A parachute is thrown out of an aircraft by two coil springs, and each stands in one of these cups, so 120 are needed a year. Take the underside of the body's floor as datum. The floor is 3.1 mm thick; a plywood floor above it spans 16 to 19 mm, and the ejector plate rests on its top. Both floors may be opened to suit the cup. The spring is 18.6 mm in outside diameter, presses down with 20 N for months on end, and needs its foot 3.1 mm above the datum. It is fitted from below, after the floors are in. A foam keel is then bonded over the underside and pushes up in a landing; the cup must not pass that push to the plywood floor or the ejector.

The cup has to guide the spring, go in from below and stay put under two opposite loads. It is a small round piece sintered in PA12, standing on its floor.

The bore is 19.4 mm, which leaves the spring 0.4 mm all round, and the wall is 1.2 mm. The closed end is 3.1 mm thick and sets the spring's foot at the right height.

A flange 28 mm across and 1.5 thick lies in a recess under the body's floor. When the keel pushes up, the flange bears on that floor. Against the spring it is bonded: 20 N over a ring of about 230 mm² is under 0.1 MPa, and the keel closes it in as well.

The cup is 18.5 mm high, so its rim stands free in the plywood and ends 0.5 mm below the ejector plate. A chamfer inside the rim keeps the coils from catching.

The model, in CadQuery:

```python
"""Spring cup. Its flange lies under the body's floor, so the keel presses it home; its rim stands free in the parachute's floor."""

import cadquery as cq

WALL = 1.5
PLY = 3
NOSE_Y = -45.5
SEAM = -590
NOSE = [(NOSE_Y, 23.5, 23.5, 72.5, 119.5, 23, 23), (-80, 30, 29.5, 69, 131, 25, 25), (-130, 37, 35.5, 68, 146, 25, 23),
        (-200, 45, 42, 68, 165, 23, 19), (-280, 52, 46, 67, 180, 21, 15), (-350, 56, 49, 63, 188, 18, 12),
        (-430, 57, 50, 56, 192, 15, 10), (SEAM, 57, 50, 56, 192, 15, 10)]
COLLAR = 3.1
BELLY_Z = NOSE[-1][3]
CHUTE_FLOOR_Z = 72
CUP_BORE = 19.4
CUP_WALL = 1.2
CUP_FLANGE = 28
EJECTOR_Z = CHUTE_FLOOR_Z + PLY

high, bore, outside = EJECTOR_Z - 0.5 - BELLY_Z, CUP_BORE / 2, CUP_BORE / 2 + CUP_WALL
cup = (
    cq.Workplane("XZ")
    .polyline([(0, 0), (CUP_FLANGE / 2, 0), (CUP_FLANGE / 2, WALL), (outside, WALL), (outside, high), (bore + 0.4, high), (bore, high - 1),
               (bore, COLLAR), (0, COLLAR)])
    .close()
    .revolve(360, (0, 0, 0), (0, 1, 0))
)

result = cup
```
